- 5,000 a year of a stop for the return stroke of a 16 mm bore air cylinder.
- It sits in a round recess, 11.8 mm in diameter and 2.8 mm deep, with a 12.8 mm undercut, 0.9 mm wide, at the floor. It must hold there without glue.
- The piston's flat rear face strikes it. At the centre of that face is the rod's riveted end, 6.4 mm in diameter and flush, which the stop should leave alone.
- It absorbs 0.079 J at 500 mm/s with up to 10 bar behind the piston, before the piston reaches the recess's metal rim.
- Air arrives around its outside. The piston must leave it at 0.7 bar against about 6 N of drag.
- Temperature: -10 to 60 °C, in grease.

The recess grips from outside, so the snap lip faces outward: 12.6 mm in diameter, 0.8 mm thick, on an 11.6 mm body. It has to squeeze through the 11.8 mm mouth and spring out by 0.4 mm a side. Urethane of 95 Shore A does that and takes the landings. The diameter steps only once outside and once in the hole, so the mould opens straight.

At 4 mm thick, the ring stands 1.2 mm out of its recess. The worst landing should use about 0.85 mm of that, an estimate to be tested. The 6.5 mm hole gives the urethane room to bulge inward, but alone it wouldn't keep it off the riveted rod end: it would clear that by only 0.05 mm a side, while the ring can sit 0.1 mm off centre and the bulge narrows the hole further. So the hole steps out to 8 mm over the first 1 mm from the struck face. That clears the rod end by 0.8 mm a side, or 0.7 mm with the ring off centre, and the step lies deeper than the worst landing should press. It takes about a quarter of the urethane from that first 1 mm, which accounts for 0.05 mm of the 0.85.

If the face sealed against the piston, 0.7 bar would act on only the 95 mm² outside it: 6.7 N, hardly more than the drag. Four radial grooves, 0.3 mm deep, carry air to the centre.

CAD program (build123d, mm):

```python
"""Rear bumper."""

import math
from build123d import *

LEAD_IN = 0.3
BUMPER_T = 4
BUMPER_BARB = 0.5
BUMPER_FLANGE_T = 0.8
BUMPER_PLAY = 0.2
VENT_R, VENT_DEPTH, VENTS = 0.6, 0.3, 4  # round grooves that let air behind a seated bumper
REAR_BUMPER_ID = 6.5  # gives room to bulge
FLARE_RELIEF_D, FLARE_RELIEF_DEPTH = 8, 1  # keeps the struck face off the rod's flare, even when it bulges
RECESS_D = 11.8


def half_section(*corners):
    """The half section of a round feature, from its (diameter, z) corners."""
    with BuildSketch(Plane.XZ) as section:
        with BuildLine():
            Polyline(*[(d / 2, z) for d, z in corners], close=True)
        make_face()
    return section.sketch


def rims(part, *circles):
    """The round edges of a part at the given (diameter, z)."""
    edges = part.edges().filter_by(GeomType.CIRCLE)
    return [e for d, z in circles for e in edges if abs(2 * e.radius - d) < 1e-4 and abs(e.arc_center.Z - z) < 1e-4]


free_d = REAR_BUMPER_ID
seat_d = RECESS_D

toward_seat = math.copysign(1, seat_d - free_d)
neck_d = seat_d - toward_seat * BUMPER_PLAY
flange_d = neck_d + toward_seat * 2 * BUMPER_BARB
flange_at = BUMPER_T - BUMPER_FLANGE_T
with BuildPart() as bumper:
    outline = half_section(
        (FLARE_RELIEF_D, 0), (neck_d, 0), (neck_d, flange_at), (flange_d, flange_at), (flange_d, BUMPER_T), (free_d, BUMPER_T),
        (free_d, FLARE_RELIEF_DEPTH), (FLARE_RELIEF_D, FLARE_RELIEF_DEPTH),
    )
    revolve(outline, Axis.Z)
    chamfer(rims(bumper, (flange_d, BUMPER_T)), LEAD_IN)
    with Locations((0, 0, VENT_DEPTH - VENT_R)):
        with PolarLocations((free_d + neck_d) / 4, VENTS, start_angle=180 / VENTS):
            Cylinder(VENT_R, abs(neck_d - free_d), rotation=(0, 90, 0), mode=Mode.SUBTRACT)

result = bumper.part
```
